A terminal board has to stand clear of the moving steel plate beneath it, and this part carries it. It also takes the cable screens to earth through that plate.

Datum: the plate's top face, midway between two M2 threads at x = ±5.6. Fixed metal runs from y = -1.9 to 1.9; the part of the plate ahead of y = -2.3 moves. Behind, the bracket lies in a wall notch 31 mm wide, whose outer face is at y = 3.4, and goes in from above.

The board is 1 mm thick and reaches forward to y = -5.8, with soldered leads under its front edge. A cable clamp above it shares the two screws and presses down along the notch's full width. There is 3 mm of height for you and the board together. Dry room air; 300 a year.

The screens need a metal path, so this is a small plate of 6061-T6 rather than a plastic spacer. It is milled and anodised black, with the seats masked so that bare metal meets the steel.

It is 30.6 mm long, which leaves 0.2 mm at each end of the notch and supports the board under the clamp's whole length. From front to back it measures 5.1 mm. The front edge stops at y = -1.9, where the fixed metal ends, so it never hangs over the moving part. The rear edge stays 0.2 mm inside the wall's outer face.

At 2 mm thick it leaves that much height for the leads under the board's front edge. Two 2.2 mm holes pass the M2 screws, and the corners have a 0.5 mm radius.

CAD program (OpenSCAD, mm):

```openscad
// Cable bracket.

$fn = 96;

clear_2 = 2.2;  // clearance hole for M2

// about the clamp screws
bracket_l = 30.6;
bracket_front = -1.9;
bracket_rear = 3.2;
bracket_h = 2;
bracket_r = 0.5;

clamp_screw_pitch = 11.2;
clamp_screws = [for (side = [-1, 1]) [side * clamp_screw_pitch / 2, 0]];

eps = 0.01;

// Plan of the bracket.
module bracket_outline() {
    offset(r = bracket_r)
        offset(delta = -bracket_r)
            translate([-bracket_l / 2, bracket_front])
                square([bracket_l, bracket_rear - bracket_front]);
}

module bracket() {
    difference() {
        linear_extrude(height = bracket_h)
            bracket_outline();
        for (p = clamp_screws)
            translate([p[0], p[1], -eps])
                cylinder(h = bracket_h + 2 * eps, d = clear_2);
    }
}

bracket();
```
